- Where the driver's crank takes hold of a car jack's screw.
- The crank is loose, with a round steel hook of 9 mm. It must go in easily at a slant and turn the eye either way with 22.5 Nm.
- The screw's head is 23 mm across. In its end is a socket 17.2 mm wide and 3 mm deep, with a raised ring on the floor, 12 mm across and 1 mm high.
- The screw's pull does not pass through this piece.
- It may reach up to 50 mm beyond the head and be up to 35 mm wide, so that the jack still stows.
- It is joined to the screw for good, and both are then heat-treated together.
- Kept in a damp boot; 200,000 a year.

Torque alone reaches this piece, so plain S355 is enough. It is drop-forged lying flat in the parting, with the slot's walls drafted by 7 degrees each way. The draft also opens the slot toward both faces, which helps a slanting hook.

The slot is 12 × 9.5 mm at its narrowest and takes the 9 mm hook. Round it the eye is 24 mm wide and 7 mm thick, with 6 mm of metal beyond the slot's end.

The inner end is faced and turned to a 17 mm spigot, 3 mm long. It centres in the socket with 0.2 mm of play and is welded on the raised ring. Once the ring has spread to about 3.7 mm wide, the weld has some 139 mm² at a 6 mm radius. At 22.5 Nm it sees 27 MPa in shear.

The whole piece is 29 mm long.

The part in FreeCAD (millimetres):

```python
"""Eye. Spigot, neck and flattened eye; the eye lies in the forging's parting, z = 0."""

import math

import FreeCAD as App
import Part
from FreeCAD import Vector

SOCKET_L = 3
SPIGOT_D, NECK_D, NECK_FROM, NECK_TO = 17, 16, 4, 8
EYE_L, EYE_W, EYE_T, EYE_FROM, EYE_NOSE = 29, 24, 7, 15, 4.5
FLAT_FROM, FLAT_SLOPE = 9.5, 55
SLOT_X, SLOT_L, SLOT_W, SLOT_R, DRAFT = -17, 12, 9.5, 4, 7  # takes a crank's hook of 9


def polar(radius, angle):
    return Vector(radius * math.cos(math.radians(angle)), 0, radius * math.sin(math.radians(angle)))


def rounded(corners):
    """A face in the XZ plane from corners (x, z), with a third number where they are rounded; the first is sharp."""
    points = [Vector(c[0], 0, c[1]) for c in corners]
    edges = []
    start = points[0]
    for i in range(1, len(points)):
        point = points[i]
        if len(corners[i]) > 2:
            radius = corners[i][2]
            back = (points[i - 1] - point).normalize()
            ahead = (points[(i + 1) % len(points)] - point).normalize()
            half = back.getAngle(ahead) / 2
            length = radius / math.tan(half)
            middle = point + (back + ahead).normalize() * (radius / math.sin(half) - radius)
            first, last = point + back * length, point + ahead * length
            edges.append(Part.LineSegment(start, first).toShape())
            edges.append(Part.Arc(first, middle, last).toShape())
            start = last
        else:
            edges.append(Part.LineSegment(start, point).toShape())
            start = point
    edges.append(Part.LineSegment(start, points[0]).toShape())
    return Part.Face(Part.Wire(edges))


def turned(profile):
    """A solid of revolution from corners (radius, place along the axis), with a third number where they are rounded."""
    section = rounded([(p[1], p[0], *p[2:]) for p in profile])
    return section.revolve(Vector(0, 0, 0), Vector(1, 0, 0), 360)


heel = Vector(-FLAT_FROM, 0, EYE_T / 2)
eye = turned([(0, 0), (SPIGOT_D / 2, 0), (SPIGOT_D / 2, -SOCKET_L), (NECK_D / 2, -NECK_FROM, 3),
              (NECK_D / 2, -NECK_TO, 6), (EYE_W / 2, -EYE_FROM, 12), (EYE_W / 2, EYE_NOSE - EYE_L, 2), (0, -EYE_L)])

slope_end = heel + polar(EYE_W, FLAT_SLOPE)
flats = rounded([(-2 * EYE_L, heel.z), (heel.x, heel.z, 3), (slope_end.x, slope_end.z), (-2 * EYE_L, EYE_W)])
flats.translate(Vector(0, -EYE_W, 0))
flat = flats.extrude(Vector(0, 2 * EYE_W, 0))
eye = eye.cut(flat).cut(flat.mirror(Vector(0, 0, 0), Vector(0, 0, 1)))

# The slot widens upwards: a cross of two tapered blocks, with a quarter of a cone in each corner
slot_h = EYE_W / 2
flare = slot_h * math.tan(math.radians(DRAFT))
corner_x, corner_y = SLOT_L / 2 - SLOT_R, SLOT_W / 2 - SLOT_R

along = [Vector(SLOT_X - SLOT_L / 2, -corner_y, 0), Vector(SLOT_X + SLOT_L / 2, -corner_y, 0),
         Vector(SLOT_X + SLOT_L / 2 + flare, -corner_y, slot_h), Vector(SLOT_X - SLOT_L / 2 - flare, -corner_y, slot_h)]
across = [Vector(SLOT_X - corner_x, -SLOT_W / 2, 0), Vector(SLOT_X - corner_x, SLOT_W / 2, 0),
          Vector(SLOT_X - corner_x, SLOT_W / 2 + flare, slot_h), Vector(SLOT_X - corner_x, -SLOT_W / 2 - flare, slot_h)]
slot = Part.Face(Part.makePolygon(along + along[:1])).extrude(Vector(0, 2 * corner_y, 0))
parts = [Part.Face(Part.makePolygon(across + across[:1])).extrude(Vector(2 * corner_x, 0, 0))]
for i, (x, y) in enumerate([(1, 1), (-1, 1), (-1, -1), (1, -1)]):
    corner = Part.makeCone(SLOT_R, SLOT_R + flare, slot_h, Vector(0, 0, 0), Vector(0, 0, 1), 90)
    corner.rotate(Vector(0, 0, 0), Vector(0, 0, 1), 90 * i)
    corner.translate(Vector(SLOT_X + x * corner_x, y * corner_y, 0))
    parts.append(corner)
slot = slot.multiFuse(parts).removeSplitter()
eye = eye.cut(slot).cut(slot.mirror(Vector(0, 0, 0), Vector(0, 0, 1)))

result = eye.removeSplitter()
Part.show(result)
```
